In a servo motor's stator each iron tooth is wound on its own. A cap on each end of the tooth guides the wire and insulates it. 120,000 are needed a year. Radii are from the motor's axis, heights from the tooth's end face.

- Tooth: 8.2 mm wide between radii 28.4 and 38.8 mm; two 1.6 mm holes at 41.4 mm, 3.2 mm either side of its centre line.
- Neighbouring teeth follow every 30°. The rotor turns at 26.6 mm.
- Slot liners, 0.25 mm thick, lie on the tooth's sides and stand out 2.5 mm.
- Coil: 250 turns of 0.355 mm wire, building up 5.5 mm near the outer radius.
- At one end of the tooth, two 0.8 mm square pins at 40.5 mm, 6° either side of centre, take the wire's ends.
- A ring with 2 mm holes at 40.5 mm radius lies on the caps, 9.5 mm up.
- Class F insulation, 155 °C, potted in resin.

The liners set the saddle. It is as wide as the tooth and 3.5 mm high: 2.5 mm of straight side for the liner to lie on, then a 1 mm radius for the wire. The coil's 5.5 mm on top makes 9.0 mm, and cheeks 9.5 mm high hold it in. They taper with the 30° sector and leave about 0.3 mm between neighbours.

I mould the cap in PPS-GF40, which stands 155 °C and keeps its shape under the pull of the winding. The saddle is cored from below to 1.5 mm walls so that it does not sink.

Two 1.4 mm pegs fit the tooth, and a 1.8 mm peg on top holds the ring. Behind the outer cheek a block has two round 1.05 mm holes. The pins measure 1.13 mm across their corners, so these bite. Beside a central post, two 1.2 mm slots lead the wire to the pins. To leave room for wrapping it round them, the block and the outer cheek are only 7 mm high for 4.4 mm on each side of the post. The coil's top 2 mm has no cheek behind it there: its taut turns span from the post to the cheek's full-height ends.

The model, in build123d:

```python
"""End cap."""

import math
from build123d import *

TEETH = 12
TOOTH_W = 8.2
SHOE_X = 28.4
YOKE_X = 38.8
PEGS, PEG_HOLE = [(41.4, -3.2), (41.4, 3.2)], 1.6
LINER_OVER = 2.5
SADDLE_R, SADDLE_WALL = 1, 1.5
SADDLE_H = LINER_OVER + SADDLE_R
CAP_H, CAP_WALL, CAP_SIDE, CAP_FOOT, CAP_FOOT_X = 9.5, 1.1, 0.15, 1.6, 42.8
BLOCK_X, BLOCK_W, POST_W, TOWER_H, WIRE_SLOT = 41.8, 11.6, 2.8, 7, 1.2  # behind the outer cheek, for peg and coil pins
TOP_PEG, PEG_LENGTH, PEG_PLAY = 1.8, 2.5, 0.2
COIL_PIN_SEAT = 1.05
COIL_PIN_Z = 3.5
COIL_PIN_AT = 40.5
COIL_PIN_ANGLE = 6
RING_T = 1.5
UP = (Align.CENTER, Align.CENTER, Align.MIN)
DOWN = (Align.CENTER, Align.CENTER, Align.MAX)


def polar(radius, angle):
    return radius * math.cos(math.radians(angle)), radius * math.sin(math.radians(angle))


def tan(angle):
    return math.tan(math.radians(angle))


def outline(corners, plane=Plane.XY):
    """A sketch through corners; a third number rounds that corner."""
    with BuildSketch(plane) as sketch:
        with BuildLine():
            Polyline(*[corner[:2] for corner in corners], close=True)
        make_face()
        for corner in corners:
            if len(corner) == 3:
                fillet(sketch.vertices().sort_by_distance(corner[:2])[0], corner[2])
    return sketch.sketch


def circles(places, diameter, z):
    with BuildSketch(Plane.XY.offset(z)) as sketch:
        with Locations(*places):
            Circle(diameter / 2)
    return sketch.sketch


HALF_PITCH = 180 / TEETH
COIL_PINS = [polar(COIL_PIN_AT, side * COIL_PIN_ANGLE) for side in (-1, 1)]  # phase, star


def cheek(start, end):
    """As wide as the tooth's share of the ring."""
    return outline([(x, side * (x * tan(HALF_PITCH) - CAP_SIDE)) for x, side in ((start, -1), (end, -1), (end, 1), (start, 1))])


def cap_cheeks():
    """The two cheeks of an end cap, between which the coil lies, and the block behind the outer one."""
    with BuildSketch() as cheeks:
        add([cheek(SHOE_X - CAP_WALL, SHOE_X), cheek(YOKE_X, YOKE_X + CAP_WALL)])
        with Locations((YOKE_X, 0)):
            Rectangle(BLOCK_X - YOKE_X, BLOCK_W, align=(Align.MIN, Align.CENTER))
    return cheeks.sketch


def cap_foot():
    return outline([(YOKE_X + 0.5, -9), (CAP_FOOT_X, -BLOCK_W / 2), (CAP_FOOT_X, BLOCK_W / 2), (YOKE_X + 0.5, 9)])


def saddle_core():
    with BuildPart() as core:
        with BuildSketch():
            with Locations(((SHOE_X + YOKE_X) / 2, 0)):
                RectangleRounded(YOKE_X - SHOE_X - SADDLE_WALL, TOOTH_W - 2 * SADDLE_WALL, 0.5)
        extrude(amount=SADDLE_H - SADDLE_WALL, taper=1)
    return core.part


half, length, middle = TOOTH_W / 2, YOKE_X - SHOE_X, (SHOE_X + YOKE_X) / 2
with BuildPart() as cap:
    extrude(cap_cheeks(), amount=CAP_H, taper=0.5)
    extrude(cap_foot(), amount=CAP_FOOT, dir=(0, 0, 1))
    # the saddle is as wide as the tooth, so that the liners lie on its sides; it is cored from below
    extrude(outline([(-half, 0), (half, 0), (half, SADDLE_H, SADDLE_R), (-half, SADDLE_H, SADDLE_R)], Plane.YZ.offset(middle)),
            amount=length / 2 + 0.5, both=True)
    add(saddle_core(), mode=Mode.SUBTRACT)
    # on each side of the post: a slot for the wire, and room to wrap it round a pin
    for floor, width in ((SADDLE_H, WIRE_SLOT), (TOWER_H, (BLOCK_W - POST_W) / 2)):
        with BuildSketch(Plane.XY.offset(floor)):
            with Locations(*[(COIL_PIN_AT, side * (POST_W + width) / 2) for side in (-1, 1)]):
                Rectangle(2 * (BLOCK_X - YOKE_X), width)
        extrude(amount=CAP_H - floor, taper=-0.5, mode=Mode.SUBTRACT)
    with Locations((COIL_PIN_AT, 0, CAP_H)):
        Cylinder(TOP_PEG / 2, RING_T, align=UP)
    with Locations(*PEGS):
        Cylinder((PEG_HOLE - PEG_PLAY) / 2, PEG_LENGTH, align=DOWN)
    chamfer(cap.edges().group_by(Axis.Z)[0] + cap.edges().group_by(Axis.Z)[-1], 0.3)
    extrude(circles(COIL_PINS, COIL_PIN_SEAT, COIL_PIN_Z), amount=TOWER_H - COIL_PIN_Z, mode=Mode.SUBTRACT)

result = cap.part
```
